A slip ring sits on top of a rotating pin in a bed towing robot. Its outer shell must not turn, but it must be held softly so that its small bearings aren't strained. The shell has a sideways spout, Ø15, held by a rubber grommet that needs a Ø20 hole in 2 mm sheet. Please design what carries the grommet.

From the pin's axis, with heights above the floor plate: the spout points along −y at a height of 82 mm, and the grommet's sheet must lie at y = −40 to −42. The floor plate has two M4 threads at x = ±7, y = −53. A bearing housing of radius 28 stands around the pin up to 27 mm; two screw heads reach y = −37.5. Drag from the ring is about 3 N along x; the leads may tug with 10 N along y. Dry, indoors. 100 a year.

A folded angle does this with one bend and no weld. It is laser-cut from 2 mm mild steel, the sheet thickness that the grommet wants, then zinc plated.

The upright is 30 mm wide and 97 mm high, with the 20 mm hole at 82 mm. That leaves 5 mm of metal beside and above the hole. The foot turns outward, away from the bearing housing, and is 22 mm long, with two 4.5 mm holes for the M4 screws.

The ring's drag acts along x, in the plane of the sheet, where the upright is stiffest. The leads' tug bends it the weak way: 10 N on about 80 mm gives 10 × 80³ / (3 × 210,000 × 20) = 0.4 mm at the hole, and 40 MPa at the bend. The rubber can follow that movement, so a rib isn't needed.

CAD program (build123d, mm):

```python
"""Cable bracket. Its grommet holds the slip ring's spout softly, so that the ring runs free on its own bearings.
The pin's axis is the z axis; z counts from the ground, and the floor plate's top is at z = 148."""

from math import acos, sin, tan
from typing import NamedTuple
from build123d import *

UP = (0, 0, 1)
FORE = (1, 0, 0)
LEFT = (0, 1, 0)
RIGHT = (0, -1, 0)
BASE_Z = 144
BASE_T = 4
FLOOR_Z = BASE_Z + BASE_T
BRACKET_T = 2
GROMMET_Y, GROMMET_Z, GROMMET_D = -40, 230, 20
GROMMET_SCREWS = [(x, GROMMET_Y - 13) for x in (-7, 7)]
CLEARANCE = {3: 3.4, 4: 4.5, 5: 5.5, 6: 6.6, 8: 9, 10: 11}
ON_BASE = (Align.CENTER, Align.CENTER, Align.MIN)


class Bore(NamedTuple):
    """A hole from a face. kind: plain, tap, fit (reamed or bored) or recess (flat-bottomed). sink: its mouth's diameter."""
    kind: str
    at: tuple
    way: tuple
    d: float
    depth: float
    through: bool = True
    sink: float = 0
    tap: int = 0
    thread: float = 0


def plain(at, way, d, depth, sink=0):
    return Bore("plain", at, way, d, depth, sink=sink)


def clear(at, way, m, depth, sunk=False):
    return plain(at, way, CLEARANCE[m], depth, sink=round(2.24 * m, 2) if sunk else 0)


def drill(holes):
    for hole in holes:
        with Locations(Plane(hole.at, z_dir=hole.way)):
            if hole.tap:
                Cylinder(hole.tap / 2, hole.thread, align=ON_BASE, mode=Mode.SUBTRACT)
            if hole.depth > hole.thread:
                Cylinder(hole.d / 2, hole.depth, align=ON_BASE, mode=Mode.SUBTRACT)
            if hole.sink:
                Cone(hole.sink / 2, hole.d / 2, (hole.sink - hole.d) / 2, align=ON_BASE, mode=Mode.SUBTRACT)


def rounded_corner(before, corner, after, r):
    """Start, middle and end of the arc that rounds a corner."""
    a, b = (before - corner).normalized(), (after - corner).normalized()
    half = acos(a.dot(b)) / 2
    return corner + a * r / tan(half), corner + (a + b).normalized() * r * (1 / sin(half) - 1), corner + b * r / tan(half)


def outline(corners, plane=Plane.XY):
    """A face through corners (u, v) or (u, v, radius)."""
    points, arcs, edges = [Vector(c[0], c[1]) for c in corners], [], []
    for k, c in enumerate(corners):
        around = points[k - 1], points[k], points[(k + 1) % len(points)]
        arcs.append(rounded_corner(*around, c[2]) if len(c) > 2 and c[2] else (points[k],))
    for arc, following in zip(arcs, arcs[1:] + arcs[:1]):
        if len(arc) == 3:
            edges.append(Edge.make_three_point_arc(*arc))
        if (following[0] - arc[-1]).length > 1e-6:
            edges.append(Edge.make_line(arc[-1], following[0]))
    return plane * Face(Wire(edges))


def strip(path, t, r):
    """The section of a sheet t thick that lies left of the path, with square bends of inner radius r (or the point's own)."""
    near, far = [], []
    for k, p in enumerate(path):
        ways = [(Vector(*b[:2]) - Vector(*a[:2])).normalized() for a, b in zip(path[max(k - 1, 0):k + 1], path[max(k, 1):k + 2])]
        shift = sum((Vector(-w.Y, w.X) * t for w in ways), Vector())
        inner = p[2] if len(p) > 2 else r
        radii = (0, 0) if len(ways) == 1 else (inner + t, inner) if ways[0].cross(ways[1]).Z > 0 else (inner, inner + t)
        near.append((p[0], p[1], radii[0]))
        far.append((p[0] + shift.X, p[1] + shift.Y, radii[1]))
    return near + far[::-1]


def prism(corners, axis, span, mode=Mode.ADD):
    """Extrudes an outline along X (drawn in y, z), Y (x, z) or Z (x, y) over a span."""
    plane, way = {"X": (Plane.YZ, FORE), "Y": (Plane.XZ, LEFT), "Z": (Plane.XY, UP)}[axis]
    low, high = sorted(span)
    extrude(outline(corners, plane.shift_origin((0, 0, 0))).translate(Vector(way) * low), high - low, dir=way, mode=mode)


with BuildPart() as part:
    prism(strip([(GROMMET_Y - 22, FLOOR_Z), (GROMMET_Y, FLOOR_Z), (GROMMET_Y, GROMMET_Z + 15)], BRACKET_T, BRACKET_T), "X", (-15, 15))
    drill([plain((0, GROMMET_Y, GROMMET_Z), RIGHT, GROMMET_D, BRACKET_T), *(clear((*p, FLOOR_Z), UP, 4, BRACKET_T) for p in GROMMET_SCREWS)])

result = part.part
```
